Design the stop that ends a nut's travel on a hand-turned lead screw. It sits on the screw's plain end and turns with it.

- Screw end: 12.66 mm in diameter; it reaches 16 mm beyond the stop face.
- Cross hole in the screw end: 6 mm, its axis 8 mm behind the stop face, for a heavy-duty slotted spring pin 6 x 24 rated at 26 kN in double shear.
- The bronze nut arrives with a flat face around an M16 thread.
- Force: about 7 kN, when 14 N m is applied to the screw against the stop. It pushes the stop off the screw's end.
- The stop must come off so that the nut can be replaced.
- Quantity: 12 a year.

All of the 7 kN passes through the pin, so the pin's bearing in the collar sets the wall. With an outside of 24 mm and a bore of 12.7 mm each wall is 5.65 mm thick. The pressure is 7,000/(2 × 5.65 × 6) = 103 MPa, which C45 takes. The 24 mm also matches the pin's length, so its ends lie about flush.

The nut touches the collar from its 16 mm thread out to the edge chamfer at 23 mm, about 214 mm². That gives 33 MPa on the bronze.

The length of 16 mm covers the screw's end and puts the pin in the middle, with 5 mm of metal on each side of the hole. The collar is turned and reamed from bar, then cross-drilled. Driving out the pin frees it.

The model, in build123d:

```python
"""Stop collar."""

import math
from build123d import *

UP = (0, 0, 1)
RIGHT = (1, 0, 0)
LEAD = 0.5  # lead-in of seats and shaft ends
POINT = 140  # angle of a drill's point
WHEEL_SHAFT_D = 12.7
LEAD_COLLAR_D = 24
STOP_COLLAR_L = 16
CROSS_PIN_D = 6


def at(point, way=UP, across=None):
    """A place whose z points that way."""
    return Plane(point, x_dir=across, z_dir=way).location


def outline(corners, plane=Plane.XY):
    """A closed sketch through (u, v) corners; a third number rounds that corner."""
    with BuildSketch(plane) as sketch:
        Polygon(*[corner[:2] for corner in corners], align=None)
        for u, v, radius in (corner for corner in corners if len(corner) == 3):
            fillet(sketch.vertices().sort_by_distance((u, v, 0))[0], radius)
    return sketch.sketch


def drill(d, depth, *places, lead=0, point=False):
    """Holes that go in against each place's z, with a lead-in, and flat or pointed at the bottom."""
    r = d / 2
    mouth = [(r + lead, 0), (r, -lead)] if lead else [(r, 0)]
    tip = r / math.tan(math.radians(POINT / 2)) if point else 0
    with BuildPart() as hole:
        revolve(outline([(0, 0), *mouth, (r, -depth), (0, -depth - tip)], Plane.XZ), Axis.Z)
    with Locations(*places):
        add(hole.part, mode=Mode.SUBTRACT)


def rod_section(d, length):
    return [(0, 0), (d / 2 - LEAD, 0), (d / 2, LEAD), (d / 2, length - LEAD), (d / 2 - LEAD, length), (0, length)]


def tube_section(bore, d, length):
    return [(bore / 2, 0), *rod_section(d, length)[1:-1], (bore / 2, length)]


with BuildPart() as collar:
    revolve(outline(tube_section(WHEEL_SHAFT_D, LEAD_COLLAR_D, STOP_COLLAR_L), Plane.XZ), Axis.Z)
    drill(CROSS_PIN_D, LEAD_COLLAR_D, at((LEAD_COLLAR_D / 2, 0, STOP_COLLAR_L / 2), RIGHT))

result = collar.part
```
